Please design the side wall of a quadcopter's hub. It keeps dust and rain off the boards and guides a drawer at the nose. Datum: hub centre on the lower deck, y rearward, z up.

The decks lie at z = 0 and 58, with corners at (±112, ±30), (±96.9, ±55.9) and (±55.9, ±96.9). Four arm roots, 58 mm square with 7 mm chamfers at the corners, stand between them on the diagonals with their inner faces at radius 98, and carry the flight loads. Their cables pass within a 50 mm circle at z = 29.

The drawer's tongue is 60 × 36 mm with 4 mm corners, spans z = 8 to 44, and enters 48 mm from the front, y = −96.9. It must slide by hand. Its face reaches up to z = 51. Above that, a latch bracket 2.5 mm thick is held by six 2.2 × 9.5 tapping screws at x = ±14, ±37 and ±46, z = 54.7; a tug on the drawer can pull it with 45 N.

A board 96 mm square sits at the centre, from z = 8. We build 30 a year.

The arm roots carry the flight loads, so this is a cover with a guide in it. Sintered PA12 makes both in one piece, printed on its lower edge, with no mould for 30 a year.

The wall is 1.6 mm thick and follows the decks. At each arm it steps in behind the root, 0.2 mm clear of its inner face, and has a 50 mm hole for the cables.

The drawer runs in a rectangular sleeve with 0.25 mm of play on each side and a 1 mm lead-in at the mouth. The sleeve is 46 mm long and so stops short of the board. Windows in all four of its sides leave a rail at each corner, which is where the tongue is guided, and let the powder out.

Over the mouth, a bar 98 mm wide and 7 mm high takes the bracket. It is 7 mm deep, the length of screw left after the 2.5 mm plate, and its pilot holes are 1.7 mm.

The model, in CadQuery:

```python
"""Hub body."""

import math
import cadquery as cq

ARM_ANGLES = (-45, 45, 135, 225)  # front right, rear right, rear left, front left
HUB_H = 58
PILOT = {2.2: 1.7, 2.9: 2.3}
COLLAR_R = 98
COLLAR_T = 10
COLLAR_WAY = 50
DECK_SIDE = 112
DECK_SIDE_HALF = 30
HUB_WALL = 1.6
DECK_FRONT = (COLLAR_R + COLLAR_T + HUB_H / 2) / math.sqrt(2)
DECK_CORNER = (COLLAR_R + COLLAR_T - HUB_H / 2) / math.sqrt(2)
NOSE_TOP = 51
TONGUE_HALF, TONGUE_Z, TONGUE_L, GUIDE_L, SLIDE_GAP, LEAD_IN = 30, (8, 44), 48, 46, 0.25, 1
BRACKET_PAD = 7
BRACKET_SCREWS = [(x, 54.7) for x in (-46, -37, -14, 14, 37, 46)]


def four_sides(quarter):
    """A closed outline from its first quarter, mirrored about x and y."""
    upper = quarter + [(-x, y) for x, y in quarter[::-1]]
    return upper + [(x, -y) for x, y in upper[::-1]]


DECK_QUARTER = [(DECK_SIDE, DECK_SIDE_HALF), (DECK_FRONT, DECK_CORNER), (DECK_CORNER, DECK_FRONT)]
TONGUE_MID = sum(TONGUE_Z) / 2
TONGUE_H = TONGUE_Z[1] - TONGUE_Z[0]


def hub_block(wall):
    """The deck outline, moved inward by wall, with its corners cut back for the collars."""
    plan = cq.Workplane("XY").polyline(four_sides(DECK_QUARTER)).close()
    if wall:
        plan = plan.offset2D(-wall, "intersection")
    corners = (
        cq.Workplane("XY")
        .polarArray(COLLAR_R - 0.2 - wall + 15, 45, 360, 4)
        .rect(30, HUB_H + 0.4 + 2 * wall)
        .extrude(HUB_H)
    )
    return plan.extrude(HUB_H).cut(corners)


def tongue_block(gap, length):
    """The tongue's section, grown by gap, running back from the front."""
    return (
        cq.Workplane("XZ", origin=(0, -DECK_FRONT, TONGUE_MID))
        .rect(2 * (TONGUE_HALF + gap), TONGUE_H + 2 * gap)
        .extrude(-length)
        .edges("|Y")
        .fillet(4 + gap)
    )


hub = hub_block(0).cut(hub_block(HUB_WALL))
hub = hub.union(tongue_block(SLIDE_GAP + HUB_WALL, GUIDE_L))

# Windows leave a rail at each corner of the guide.
window_y = GUIDE_L / 2 - DECK_FRONT + 1
hub = hub.cut(
    cq.Workplane("XY")
    .box(2 * TONGUE_HALF - 12, GUIDE_L - 14, NOSE_TOP - 2, centered=(True, True, False))
    .edges("|Z")
    .fillet(4)
    .translate((0, window_y, 1))
)
hub = hub.cut(
    cq.Workplane("XY")
    .box(2 * (TONGUE_HALF + 4), GUIDE_L - 14, TONGUE_H - 12)
    .edges("|X")
    .fillet(4)
    .translate((0, window_y, TONGUE_MID))
)

bracket_pad = (
    cq.Workplane("XY")
    .box(98, BRACKET_PAD, HUB_H - NOSE_TOP, centered=(True, False, False))
    .translate((0, -DECK_FRONT, NOSE_TOP))
)
hub = hub.union(bracket_pad).cut(tongue_block(SLIDE_GAP, TONGUE_L))

# Lead-in around the mouth of the tongue's way
mouth = cq.selectors.BoxSelector(
    (-TONGUE_HALF - 1, -DECK_FRONT - 0.1, TONGUE_Z[0] - 1),
    (TONGUE_HALF + 1, -DECK_FRONT + 0.1, TONGUE_Z[1] + 1),
    boundingbox=True,
)
hub = hub.edges(mouth).chamfer(LEAD_IN)

hub = hub.cut(
    cq.Workplane("XZ", origin=(0, -DECK_FRONT, 0))
    .pushPoints(BRACKET_SCREWS)
    .circle(PILOT[2.2] / 2)
    .extrude(-BRACKET_PAD)
)

for angle in ARM_ANGLES:
    outward = (math.cos(math.radians(angle)), math.sin(math.radians(angle)), 0)
    hub = hub.cut(
        cq.Workplane(cq.Plane((0, 0, HUB_H / 2), (0, 0, 1), outward))
        .workplane(offset=COLLAR_R - 5)
        .circle(COLLAR_WAY / 2)
        .extrude(5)
    )

result = hub
```
